Flux from a 50 Hz solenoid has to get from its tube to two side legs, at both ends of the coil. The same piece should serve both ends, turned half round; 80,000 a year. Positions are from the tube's axis, z up.

- Tube: 28.5 mm, sliding. Peak flux 0.56 mWb, half to each leg.
- Legs: 4 mm thick and 46 mm high, outer faces 31.5 mm from the axis. They must hold by themselves until resin is moulded round them.
- Bobbin: 2 mm square pegs above and below the bore, 14.5 to 16.5 mm out, centre the piece. At one end its lug, 23 mm wide, stands from z 22 upwards.
- A 3 mm dowel is pressed in at y 10, z −21.5.
- The piece is part of the earth path; an earth blade is welded to one of them.
- Axial room: 5 mm. The resin block outside is 66.5 x 56.5 mm.

Solid steel round an AC tube would act as a shorted turn. So the plate is a stack of 0.5 mm electrical steel, 5 mm thick, with a 2 mm slit from bore to bottom edge. The sheets are left unvarnished, so that the stack conducts to earth, and interlock in the die without rivets.

Flux enters through the bore's edge: about 430 mm² carries 0.56 mWb at 1.3 T, below saturation. The bore is 28.7 mm, 0.1 mm clear of the tube all round.

At 63 x 52 mm the plate leaves resin on every side. Its side notches are 0.04 mm shorter than the legs, which are driven in and stay there.

The slit and a notch opposite it take the bobbin's pegs. A bay 30 mm wide, from z 20.5 up, clears the lug. The notch ends at z 16.5, which leaves 4 mm of steel below the bay. The lower peg fills the slit's width, so that it can't close while the legs are driven in.

A slit in each plate isn't enough by itself. With one above the tube and the other below, the closed half of each plate and the two steel legs would form a loop round the tube: a shorted turn, with up to 0.12 V driving current through it. So for the other end the piece is turned half round about its upright axis, not the tube's. Both slits then lie below the tube and the loop doesn't surround it, and one version serves both ends. They lie below because the earth blade comes down from above and would bridge a slit there.

The bay is at the top at both ends, so the earth blade, whose foot reaches down to z 17, is welded to the 4 mm of steel under it, which it overlaps by 3.5 mm. That takes a laser seam across the blade, as a spot weld would sit too near the edge.

CAD program (CadQuery, mm):

```python
"""Yoke. End plate of the flux frame; the slit keeps it from being a shorted turn round the tube."""

from math import radians, tan
import cadquery as cq

PLAY = 0.2  # clearance of loose holes
DOWEL_D = 3
DOWEL_Y = 10
DOWEL_DROP = 21.5
TUBE_D = 28.5
COIL_BORE = TUBE_D + PLAY
DRAFT = 0.6
SLOPE = tan(radians(DRAFT))
YOKE_L = 39
YOKE_W = 63
YOKE_H = 52
YOKE_T = 5
LEG_T, LEG_H, LEG_TIGHT, BAY_W, BAY_Z, PEG = 4, 46, 0.04, 30, 20.5, 2
BOBBIN_L = YOKE_L - 2 * YOKE_T
BOBBIN_MOUTH = COIL_BORE + BOBBIN_L * SLOPE

bore = cq.Workplane("YZ").circle(COIL_BORE / 2).extrude(YOKE_T / 2, both=True)
keyway = cq.Workplane("YZ").box(PEG, BOBBIN_MOUTH + 2 * PEG, YOKE_T)

# slit, below the tube at both ends: the other plate is turned about its upright axis
slit = cq.Workplane("YZ", origin=(0, 0, -YOKE_H / 2)).box(PEG, YOKE_H, YOKE_T)

# bay for the bobbin's lug
top = cq.Workplane("YZ", origin=(0, 0, YOKE_H / 2))
bay = top.box(BAY_W, YOKE_H - 2 * BAY_Z, YOKE_T).edges("|X").fillet(1)

legs = (
    cq.Workplane("YZ")
    .rarray(YOKE_W, 1, 2, 1)
    .box(2 * LEG_T, LEG_H - LEG_TIGHT, YOKE_T)
)
dowel = (
    cq.Workplane("YZ")
    .moveTo(DOWEL_Y, -DOWEL_DROP)
    .circle(DOWEL_D / 2)
    .extrude(YOKE_T / 2, both=True)
)

yoke = (
    cq.Workplane("YZ")
    .box(YOKE_W, YOKE_H, YOKE_T)
    .edges("|X")
    .fillet(1)
    .cut(bore)
    .cut(keyway)
    .cut(slit)
    .cut(bay)
    .cut(legs)
    .cut(dowel)
)

result = yoke
```
